Design a small wheel for moving a folded table, 40,000 a year, at the lowest cost we can manage.

It turns on a fixed steel bush, 8 mm outside and 17.8 mm long, between two cheeks 18 mm apart. When the table stands in use the axle is 50 mm above the floor, and the wheel must clear the floor by at least 15 mm. When the folded table is leaned back it must be on its wheels by 20°, which takes a tread radius of at least 24 mm.

Static load is about 90 N a wheel; allow 260 N for bumps. It rolls short distances at walking pace over concrete, grit and damp, and nobody will grease it.

The radius must lie between 24 and 35 mm. I take 25 mm, which needs little plastic and leaves 25 mm under the wheel when the table stands.

Polypropylene runs on steel without grease and does not rust. Pressure on the bush is low: 260/(8 × 17) = 1.9 MPa once the bore has worn in. Draft widens the bore from 8.4 mm in the middle to 8.7 mm at the ends, so a new wheel bears on a short band in the middle. If only 4 mm bears, a bump gives 260/(8 × 4) = 8 MPa, about a quarter of polypropylene's yield stress. The 8.4 mm bore leaves 0.4 mm of play, and the 17.2 mm hub leaves 0.3 mm to each cheek once the cheeks are clamped onto the 17.8 mm bush, so grit does not jam it at once.

A solid disc would cool slowly and sink. The wheel therefore has a 15 mm wide rim, a central web and a 14 mm hub, all about 3 mm thick. It is injection moulded and parted in its middle plane. Each half drafts from there, so the tread is very slightly crowned.

CAD program (FreeCAD, mm):

```python
"""Wheel."""

from math import radians, tan
import FreeCAD as App
import Part
from FreeCAD import Vector

SHEET = 2
BUSH_D = 8
DRAFT = 1
FORK_W = 22
WHEEL_D, WHEEL_W, WHEEL_HUB, WHEEL_WALL, WHEEL_PLAY = 50, 15, 14, 3, 0.4
FORK_GAP = FORK_W - 2 * SHEET

bore, hub, tread = (BUSH_D + WHEEL_PLAY) / 2, WHEEL_HUB / 2, WHEEL_D / 2
nave, side, web = FORK_GAP / 2 - WHEEL_PLAY, WHEEL_W / 2, WHEEL_WALL / 2
lean = side * tan(radians(DRAFT))


def edges_at(shape, z):
    return [e for e in shape.Edges if all(abs(v.Z - z) < 1e-5 for v in e.Vertexes)]


# upper half of the wheel
profile = [(bore, 0), (tread, 0), (tread - 2 * lean, side), (tread - WHEEL_WALL, side),
           (tread - WHEEL_WALL - lean, web), (hub + lean, web), (hub, nave), (bore + lean, nave)]
outline = Part.makePolygon([Vector(x, 0, z) for x, z in profile + profile[:1]])
wheel = Part.Face(outline).revolve(Vector(0, 0, 0), Vector(0, 0, 1), 360)

# both corners of the web, then the outer corner of the tread
wheel = wheel.makeFillet(1, edges_at(wheel, web))
wheel = wheel.makeFillet(1.5, [max(edges_at(wheel, side), key=lambda e: e.Length)])

result = wheel.fuse(wheel.mirror(Vector(0, 0, 0), Vector(0, 0, 1))).removeSplitter()
Part.show(result)
```
